- Joins a drone's two-blade rotor to its motor and lets the rotor teeter.
- Datum: motor's top face on the shaft axis; z up.
- Motor: M6 threads at (±35, ±13). The shaft's head, 26 mm across, stands 1 mm proud.
- A fan cover round the seat leaves an opening of 87 × 43 mm.
- Blade clamp: its hub is 36 mm wide along x over its bushes and turns on an 8 mm bolt along x at z 65. Its underside is at z 30. Beyond y ±22 the clamp widens.
- It teeters 5° each way, cushioned, then must meet a hard stop.
- Full thrust 640 N upward, torque 40 N·m.
- Outdoors, chemicals, washing.
- 120,000 a year.

Thrust is small for a part this size; torque decides it. The bolt passes 40 N·m to two cheeks 42 mm apart, so 950 N each. At the top of the base, 59 mm lower, a cheek is about 7 mm thick and 35.5 mm wide: 950 × 59 / 1,470 = 38 MPa, even without its edge ribs. A380 carries that, and a die casting is far cheaper here than milling from solid. It is rich in copper and corrodes under farm chemicals, so the fork is painted, except in its bore and threads, where the hub's bushes rub, and where the motor and the M6 screw heads clamp it. Paint there would creep, and screws with only 6 mm of grip would go slack. The unpainted places need a conversion coat, which is only about a micron thick.

Sharp corners where the cheeks meet the base would raise the stress there well above the plain section's 38 MPa, and a fatigue crack could start. A 2 mm radius therefore runs round each cheek's foot. The edge ribs are only 3 mm deep there, so that the radius ends 0.6 mm short of the M6 screw heads. Ribs 5 mm deep would leave 0.6 mm for radius and gap together, and the screws can shift 0.3 mm in their holes.

The cheeks are 36 mm wide at the foot and narrow to 30 mm, which keeps them clear of the clamp where it widens. Their inner faces lean only 0.6°, so they release from the die yet guide the hub.

The base is 86 × 42 × 6 mm and fills the fan's opening. A shallow recess under it centres on the shaft's head. Two M4 threads at y ±12 take rubber buffers. Studs 5 mm long would just touch the shaft's head, which lies 5 mm below the base's top, so 4 mm studs are asked of the buffers' designer; they end 1 mm above the head. Four ribs inside the cheeks are cut to the clamp's 5° slope, so it lands flat on them. A 1 mm bevel eases the corners at their feet. The bolt's bore is reamed through both cheeks at once.

The part in CadQuery (millimetres):

```python
"""Rotor fork. The motor's top face, z 0 in the brief, lies at Z 112 here (BELL_TOP)."""

import math
import cadquery as cq

DRAFT = 1.0
CAST_DRAFT = 2.0
BORE_DRAFT = 0.6
CLEAR = {3: 3.4, 4: 4.5, 5: 5.5, 6: 6.6, 8: 9.0}
SIDES = (1, -1)
BELL_TOP = 112
FORK_SCREWS = [(sx * 35, sy * 13) for sx in SIDES for sy in SIDES]
TEETER_Z, TEETER_D, HUB_HALF, TEETER = 177, 8, 17, 5
CHEEK_OUT = HUB_HALF + 7
BLADE_Z = 161
EYE_T = 18
JAW_T = 9


def slope(angle):
    return math.tan(math.radians(angle))


def pad(at, length, width, radius, height, draft):
    """A rounded rectangle extruded upward, narrowing by the draft as it goes."""
    plan = cq.Sketch().rect(length, width).vertices().fillet(radius)
    return cq.Workplane("XY", origin=at).placeSketch(plan).extrude(height, taper=draft)


SHAFT_HEAD = (26, 3)
FOOT_R = 2  # round the cheeks' feet, where a sharp corner would start a fatigue crack
JAW_IN = EYE_T / 2 + 1  # a wear washer lies on each face of the blade's root
FORK_BASE, BUFFER_Y, TEETER_RIB = BELL_TOP + 6, 12, (10, HUB_HALF + 3, 12.5, 16.5)


def teeter_stops():
    """Ribs inside the cheeks; the lower clamp lies on their tops at the end of the teeter, long before a blade can reach the arm."""
    x0, x1, y0, y1 = TEETER_RIB
    length, width = x1 - x0, y1 - y0
    foot = ((x0 + x1) / 2, (y0 + y1) / 2, FORK_BASE - 1)
    bevel = pad(foot, length + 4, width + 4, 3, 2.1, 45)  # 1 mm wide round the rib's foot
    drop = TEETER_Z - BLADE_Z + JAW_IN + JAW_T
    clamp = (
        cq.Workplane("XY")
        .box(80, 80, drop, centered=(True, True, False))
        .translate((0, 0, -drop))
        .rotate((0, 0, 0), (1, 0, 0), -TEETER)
        .translate((0, 0, TEETER_Z))
    )
    stop = pad(foot, length, width, 1, BLADE_Z - JAW_IN - foot[2], DRAFT).union(bevel).cut(clamp)
    return stop.mirror("YZ", union=True).mirror("XZ", union=True)


def lean(z):
    return (z - TEETER_Z) * slope(BORE_DRAFT)


def cheeks(extra):
    """Both cheeks, thicker on the outside by extra at the top and twice that at the foot."""
    top, bottom = TEETER_Z + 20, BELL_TOP + 1
    return (
        cq.Workplane("XZ")
        .polyline([
            (HUB_HALF + 1.1 + lean(top), top),
            (HUB_HALF + 1.1 + lean(bottom), bottom),
            (CHEEK_OUT - 0.1 - lean(bottom) + 2 * extra, bottom),
            (CHEEK_OUT - 0.1 - lean(top) + extra, top),
        ])
        .close()
        .extrude(20, both=True)
        .mirror("YZ", union=True)
    )


arch = (
    cq.Workplane("YZ")
    .polyline([(-18, BELL_TOP), (18, BELL_TOP), (15, TEETER_Z + 14), (-15, TEETER_Z + 14)])
    .close()
    .extrude(40, both=True)
    .edges("|X")
    .edges(">Z")
    .fillet(12)
)
recess = (
    cq.Workplane("YZ")
    .polyline([(10.5, BELL_TOP), (12, TEETER_Z + 20), (-12, TEETER_Z + 20), (-10.5, BELL_TOP)])
    .close()
    .extrude(40, both=True)
    .cut(cheeks(0))
)

# edge ribs so shallow that the radius at their feet clears the screw heads
fork = cheeks(1.5).intersect(arch).cut(recess)
fork = fork.union(pad((0, 0, BELL_TOP), 86, 42, 7, FORK_BASE - BELL_TOP, CAST_DRAFT))
fork = fork.edges(
    cq.selectors.BoxSelector((-30, -20, FORK_BASE - 0.01), (30, 20, FORK_BASE + 0.01))
).fillet(FOOT_R)
fork = fork.union(teeter_stops())

shaft_recess = (
    cq.Workplane("XY", origin=(0, 0, BELL_TOP))
    .circle((SHAFT_HEAD[0] + 0.4) / 2)
    .extrude(1.2, taper=5)
)
fork = fork.cut(shaft_recess)

# Drilled, tapped and reamed holes
base_top = cq.Workplane("XY", origin=(0, 0, FORK_BASE))
teeter_axis = cq.Workplane("YZ", origin=(CHEEK_OUT + 1, 0, TEETER_Z))
fork = fork.copyWorkplane(base_top).pushPoints(FORK_SCREWS).hole(CLEAR[6], 7)
fork = fork.copyWorkplane(base_top).pushPoints([(0, s * BUFFER_Y) for s in SIDES]).hole(4, 8)
fork = fork.copyWorkplane(teeter_axis).pushPoints([(0, 0)]).hole(TEETER_D, 2 * CHEEK_OUT + 4)

result = fork
```
